When a quadcopter flies into a wall, this piece should touch before the camera does. There is one at each side of the nose, so 600 a year, and each takes 50 N straight aft at about 26 mm above the floor. It fills the space between an upright side plate, inner face 14 mm from the centre line, and cross posts that end 10 mm from it. M3 screws run into the posts at (-55.5, 37.5), (-79.5, 6) and (-69, 1), as x aft of the craft's centre and height above the floor, in mm. The camera's carrier swings in the same space, within 16 mm of (-50.5, 14).

The space from 10 to 14 mm gives a 4 mm thickness, so I rout it from 4 mm phenolic laminate in one set-up.

It is a bow from the top post down to the two low ones, bulging forward so that it meets the wall before the camera. A solid plate would fill the carrier's swing; the bow stays outside it. Two posts close together at the bottom hold its angle, and the third braces the top.

With 50 N at 26 mm height, the top post takes about 33 N, 11.5 mm above the blow: 380 N mm. The band there is about 4.3 mm wide, so the stress is roughly 31 MPa. A real crash is sharper than that, and I would test it. Bosses of 3.8 mm radius leave 2.2 mm round each 3.2 mm hole, and every inside corner is rounded to at least 1.2 mm.

CAD program (CadQuery, mm):

```python
"""Bumper, drawn flat: x runs aft from the craft's centre, y is the height above the floor, z the thickness."""

import math

import cadquery as cq

BUMPER_T = 4  # thickness
INSIDE_R = 1.2  # least inside corner, for a 2 mm cutter
M3_HOLE = 3.2
TOP_TIE = (-55.5, 37.5)
LOW_TIE = (-69, 1)
NOSE_TIE = (-79.5, 6)
BOSS_R = 3.8
BUMPER_NUB = (-73.5, 26)
BUMPER_EDGE = [(-58, 40, 0), (-71, 27, 2), (*BUMPER_NUB, 0.9), (-74, 23.5, 3), (-78, 16.5, 30), (-82, 7.5, 0), (-81, 3, 0), (-70.5, -2, 0), (-68, 4.5, 0),
               (-77, 5.5, 2.6), (-70, 21.5, 40), (-61, 32.5, 12), (-55.5, 35, 0)]
TIES = [TOP_TIE, NOSE_TIE, LOW_TIE]


def outline(corners):
    """A polygon whose corners each have a radius."""
    body = cq.Workplane("XY").polyline([corner[:2] for corner in corners]).close().extrude(BUMPER_T)
    for x, y, radius in corners:
        if radius:
            body = body.edges(cq.selectors.NearestToPointSelector((x, y, BUMPER_T / 2))).fillet(radius)
    return body


def inside_corner(edge):
    """The sharp corners that a cutter can't reach, as where a boss meets an edge."""
    place = edge.Center()
    return any(abs(math.hypot(place.x - x, place.y - y) - BOSS_R) < 1e-3 for x, y in TIES)


bosses = cq.Workplane("XY").pushPoints(TIES).circle(BOSS_R).extrude(BUMPER_T)
holes = cq.Workplane("XY").pushPoints(TIES).circle(M3_HOLE / 2).extrude(BUMPER_T)

bumper = outline(BUMPER_EDGE).union(bosses)
bumper = bumper.edges("|Z").filter(inside_corner).fillet(INSIDE_R)
result = bumper.cut(holes)
```
